A robot's highest lamp stands on two wires inside a leaning tube; this one also feeds the lamp's end contact with 0.3 A. The datum is the middle of the tube's foot on the board's top. Seen from the front, the wire's 1.2 mm plated hole is 1.6 mm to the left and 0.4 mm ahead, in a board 1.6 mm thick. The tube has a 6 mm bore, leans forward by 35 degrees and is 58 mm long. The second wire runs 3.2 mm to the right. The lamp's axis starts 59 mm up the tube's axis and points forward, 15 degrees below level; its contact, a 3 mm face, lies 6 mm along it. The second wire leaves its line 3.5 mm along that axis and slants out to the right, to 5.3 mm from the axis at 6.5 mm. When the robot is turned over, this wire's share is 1.7 N straight down on the globe, 58 mm ahead of the hole. It must spring back. Make 2,000 a year.

Springing back decides the material. The load gives 1.7 x 58 = 99 N mm at the foot. On a 1 mm wire, with a section modulus of 0.098 mm3, that is about 1,000 MPa. Spring steel wire yields at about 1,400 MPa; bronze or copper would stay bent.

The wire is tinned for soldering. Plating can leave hydrogen in hard steel and make it brittle, so it is baked afterwards.

It rises straight through the board, begins to lean at its top face, and keeps 1.6 mm left of the tube's axis. At 59 mm it turns along the lamp. After 5.5 mm it turns again, across the lamp's axis, so that its side lies against the contact for soldering. It ends 1.7 mm past the axis, just beyond the edge of the face. The second wire, slanting outward, passes this end with a gap of 0.6 mm. All bends have a 2 mm radius. The lower end stands 1.2 mm out under the board.

CAD program (CadQuery, mm):

```python
"""Mast contact wire."""

import math
import cadquery as cq


def sin(degrees):
    return math.sin(math.radians(degrees))


def cos(degrees):
    return math.cos(math.radians(degrees))


def tan(degrees):
    return math.tan(math.radians(degrees))


BOARD_T = 1.6
LEAD_END = -BOARD_T - 1.2  # leads are clipped 1.2 under the board
CONTACT_D = 3.4
WIRE_R = 2
MAST_LEAN = 35
MAST_WIRE_D = 1
MAST_WIRE_X = 1.6
MAST_KINK = 0.6  # the corner of the wires' first bend lies this far above the board; its rounding begins at the board's top
CROOK, LAMP_DROOP, LAMP_GAP = 59, 15, 6  # along the mast to the wires' bend; the lamp's slope; on to its contact
CROOK_PLANE = cq.Plane(
    origin=(0, -CROOK * sin(MAST_LEAN), CROOK * cos(MAST_LEAN)),
    xDir=(1, 0, 0),
    normal=(0, -cos(LAMP_DROOP), -sin(LAMP_DROOP)),
)


def mast_path(x, arm):
    y = -MAST_KINK * tan(MAST_LEAN)
    return [(x, y, LEAD_END), (x, y, MAST_KINK), *[CROOK_PLANE.toWorldCoords((u, 0, w)).toTuple() for u, w in [(x, 0), *arm]]]


BEHIND_CONTACT = LAMP_GAP - MAST_WIRE_D / 2
CONTACT_PATH = mast_path(-MAST_WIRE_X, [(-MAST_WIRE_X, BEHIND_CONTACT), (CONTACT_D / 2, BEHIND_CONTACT)])
corners = CONTACT_PATH
d = MAST_WIRE_D
radius = WIRE_R

path = cq.Wire.makePolygon([cq.Vector(*p) for p in corners]).fillet(radius)
wire = cq.Workplane("XY", origin=corners[0]).circle(d / 2).sweep(path)

result = wire
```
